I need a window for the curved side cover of a tool magazine, so that a fitter can look in at the drive with a lamp. The cover is a steel cylinder of 368.5 mm outside radius. Its opening is 112 mm long along the cylinder's axis and spans 39.5° of arc.

From the opening's centre, the cover has six 6 mm holes for M5 screws: at 64 mm to either side along the axis, and at −21°, 0° and +21° round the arc. The window lies on the outside. It carries no load, but has to keep out coolant mist and chips and live with swings of about 30 °C. We build 400 a year.

The window only has to let a lamp's light through and keep spray out, so 2 mm dark acrylic is enough. Cast sheet shrinks by up to 2% when it is first heated, which would be 5 mm between the outer screws, so I heat it once lying flat and free. Then I cut it flat by laser, holes included, and bend it hot to the cover's radius. Sprung on cold, it would keep a surface strain of 1/369.5, or 0.27%. That is about 8 MPa for good, and acrylic under stress tends to craze when coolant reaches it.

It measures 142 mm by 44.5°, which laps the opening by 15 mm along the axis and 16 mm round the arc. The screws stand in that lap, with 4 mm of plastic outside each hole on the long edges.

The holes are 6 mm for M5. Over 30 °C, acrylic grows about 0.5 mm more than steel between the outer screws, or 0.25 mm each way from the middle. The half millimetre round each screw takes that.

CAD program (FreeCAD, mm):

```python
"""Window. The origin lies on the cover's axis, which is y; the opening's centre is at y = 328 and -12.25 degrees."""

import math
import FreeCAD as App
import Part
from FreeCAD import Vector


SHEET = 1.5
SHROUD_R = 367
COVER_R = SHROUD_R + SHEET
WINDOW_T, WINDOW_Y, WINDOW_ANGLES = 2, (257, 399), (-34.5, 10)
WINDOW_SCREW_Y, WINDOW_SCREW_ANGLES = (264, 392), (-33.25, -12.25, 8.75)
WINDOW_HOLE = 6


def on_drum(radius, angle, y):
    """A place on a drum about y; the angle runs from +x toward +z."""
    a = math.radians(angle)
    return Vector(radius * math.cos(a), y, radius * math.sin(a))


def band(radii, ys, angles):
    """Part of a ring about y."""
    middle = (angles[0] + angles[1]) / 2
    inner, outer = [[on_drum(r, a, ys[0]) for a in (angles[0], middle, angles[1])] for r in radii]
    section = Part.Wire([
        Part.Arc(*inner).toShape(),
        Part.LineSegment(inner[2], outer[2]).toShape(),
        Part.Arc(*reversed(outer)).toShape(),
        Part.LineSegment(outer[0], inner[0]).toShape(),
    ])
    return Part.Face(section).extrude(Vector(0, ys[1] - ys[0], 0))


def bore(radius, angle, y, d, depth):
    """A cutter running inward from a place on a drum."""
    return Part.makeCylinder(d / 2, depth, on_drum(radius, angle, y), on_drum(-1, angle, 0))


window = band((COVER_R, COVER_R + WINDOW_T), WINDOW_Y, WINDOW_ANGLES)
window = window.cut([
    bore(COVER_R + WINDOW_T + 1, a, y, WINDOW_HOLE, 5)
    for a in WINDOW_SCREW_ANGLES for y in WINDOW_SCREW_Y
])

result = window
Part.show(result)
```
